Each track of a small robot is a toothed belt round a driven pulley and this free-running one at the front. Axial positions are in mm from the body wall.

- Belt: T10 profile to DIN 7721, 108 teeth, 75 wide, centred at 47.5. A rib on its inside, 10 wide and 4.5 high, guides it.
- The driven pulley has 38 teeth; the axles are 369.8 apart.
- Two sealed 6001 bearings (12 x 28 x 8) sit at 30 to 38 and 48 to 56, and go in from the wall side. Between them, a 10 mm long sleeve parts the outer rings and a spacer as long parts the inner ones. A 28 mm circlip holds them there.
- The fixed axle's flange is 44 in diameter and ends at 5.
- A fixed-length cap, 20 in diameter, closes the axle out to 79 and stands still.
- Loads: 1100 N of belt pull; knocks of 180 N from below.
- Grit and wood dust, dry. Low mass is welcome.

The yearly need is two.

Belt length settles the size. Twice 369.8 leaves about 340 mm for the two half-wraps, and at 5 mm a tooth that is 68 teeth; less 38, this pulley gets 30.

Stock T10 toothed bar in 6061-T6 brings the grooves ready-made, so only turning and milling remain. I make it 70 mm wide, 2.5 mm inside each belt edge. A groove of 10.6 x 5 mm takes the rib and replaces flanges.

A solid wheel would be needlessly heavy. I hollow it from the wall side to 76 mm and recess the outer face by 11 mm, leaving an 8 mm web between hub and rim. The rim keeps 3.4 mm under the belt grooves at its thinnest. Radii of 4 mm ease the recess's corners, and eight 6 mm holes pierce the web.

The hub's bore stops in a shoulder at 56 mm, against which both bearings are held by the circlip. Beyond it a 21 mm bore clears the cap by 0.5 mm all round.

CAD program (FreeCAD, mm):

```python
"""Idler pulley."""

import math
import FreeCAD as App
import Part
from FreeCAD import Vector

BELT_PITCH = 10
BELT_W = 75
BELT_GAP = 10
CORD_DEPTH = 0.92
GUIDE_W = 10.6
GUIDE_DEPTH = 5
IDLER_TEETH = 30
GROOVE_W, GROOVE_DEPTH, GROOVE_ANGLE, GROOVE_R = 6.6, 3.4, 50, 0.6  # T10 groove, DIN 7721-2 form N, as it comes on stock toothed bar
IDLER_PITCH_R = IDLER_TEETH * BELT_PITCH / math.tau
IDLER_R = round(IDLER_PITCH_R - CORD_DEPTH, 2)
BELT_MID = BELT_GAP + BELT_W / 2
BEARING_W = 8
SEAT_D = 27.99
HUB_START = 26
BEARING_1 = 30
SPACER_L = 10
BEARING_2 = BEARING_1 + BEARING_W + SPACER_L
STACK_END = BEARING_2 + BEARING_W
CIRCLIP_GROOVE_D = 29.4
CIRCLIP_GROOVE_W = 1.3
LEAD_IN = 0.5
IDLER_W, RECESS_D, RECESS_DEPTH, RECESS_FILLET = 70, 80, 11, 4
BOSS_D, BOSS_H, BOSS_R, IDLER_CAP_BORE = 33, 5.5, 1, 21
WEB_HOLES, WEB_HOLE_D, WEB_HOLE_R = 8, 6, 29
WEB_T, IDLER_HUB_D, IDLER_HOLLOW_D = 8, 37, 76
IDLER_START, IDLER_END = BELT_MID - IDLER_W / 2, BELT_MID + IDLER_W / 2
RECESS_FLOOR = IDLER_END - RECESS_DEPTH


def turned(*points):
    """A round piece from half its section, as radius and height."""
    corners = [Vector(r, 0, z) for r, z in points]
    section = Part.Face(Part.makePolygon(corners + corners[:1]))
    return section.revolve(Vector(0, 0, 0), Vector(0, 0, 1), 360)


def polar(r, angle, z):
    return Vector(r * math.cos(angle), r * math.sin(angle), z)


def toothed_bar(start, length, teeth, tip_r):
    """T10 grooves, one of them on +x."""
    slope = math.tan(math.radians(GROOVE_ANGLE / 2))
    mouth, root = math.sqrt(tip_r**2 - GROOVE_W**2 / 4), tip_r - GROOVE_DEPTH
    root_y = GROOVE_W / 2 + (root - mouth) * slope
    groove = [(mouth, -GROOVE_W / 2), (root, -root_y), (root, root_y), (mouth, GROOVE_W / 2)]
    pitch = math.tau / teeth
    grooves = [
        [polar(math.hypot(x, y), math.atan2(y, x) + i * pitch, start) for x, y in groove]
        for i in range(teeth)
    ]
    edges = []
    for i, points in enumerate(grooves):
        edges += [Part.LineSegment(a, b).toShape() for a, b in zip(points, points[1:])]
        tip = polar(tip_r, (i + 0.5) * pitch, start)
        edges.append(Part.Arc(points[-1], tip, grooves[(i + 1) % teeth][0]).toShape())
    bar = Part.Face(Part.Wire(edges)).extrude(Vector(0, 0, length))
    corners = [e for e in bar.Edges if abs(e.BoundBox.ZLength - length) < 0.01]
    return bar.makeFillet(GROOVE_R, corners)


def guide_groove(tip_r):
    low, high = BELT_MID - GUIDE_W / 2, BELT_MID + GUIDE_W / 2
    return turned((tip_r - GUIDE_DEPTH, low), (tip_r + 1, low), (tip_r + 1, high), (tip_r - GUIDE_DEPTH, high))


def bearing_seat():
    """The hub's bore: lead-in, circlip groove and the seat of two 6001 bearings, up to its shoulder."""
    r, groove_r, groove = SEAT_D / 2, CIRCLIP_GROOVE_D / 2, BEARING_1 - CIRCLIP_GROOVE_W
    return [(r + LEAD_IN, HUB_START), (r, HUB_START + LEAD_IN), (r, groove), (groove_r, groove), (groove_r, BEARING_1), (r, BEARING_1), (r, STACK_END)]


def circles_at(shape, z):
    return [e for e in shape.Edges if isinstance(e.Curve, Part.Circle) and abs(e.BoundBox.ZLength) < 0.01 and abs(e.Curve.Center.z - z) < 0.001]


pulley = toothed_bar(IDLER_START, IDLER_W, IDLER_TEETH, IDLER_R)
pulley = pulley.cut(guide_groove(IDLER_R))
hub_r, hub_top, web, hollow_r = IDLER_HUB_D / 2, RECESS_FLOOR + BOSS_H, RECESS_FLOOR - WEB_T, IDLER_HOLLOW_D / 2
hollow = turned(
    (0, IDLER_START), (hollow_r, IDLER_START), (hollow_r, web), (hub_r, web), (hub_r, HUB_START), *bearing_seat(),
    (IDLER_CAP_BORE / 2, STACK_END), (IDLER_CAP_BORE / 2, hub_top), (BOSS_D / 2, hub_top), (BOSS_D / 2, RECESS_FLOOR),
    (RECESS_D / 2, RECESS_FLOOR), (RECESS_D / 2, IDLER_END), (0, IDLER_END),
)
pulley = pulley.cut(hollow)
pulley = pulley.makeFillet(RECESS_FILLET, circles_at(pulley, RECESS_FLOOR))
pulley = pulley.makeFillet(BOSS_R, [max(circles_at(pulley, hub_top), key=lambda e: e.Curve.Radius)])
web_holes = [
    Part.makeCylinder(WEB_HOLE_D / 2, IDLER_END, polar(WEB_HOLE_R, i * math.tau / WEB_HOLES, 0))
    for i in range(WEB_HOLES)
]
pulley = pulley.cut(web_holes)

result = pulley
Part.show(result)
```
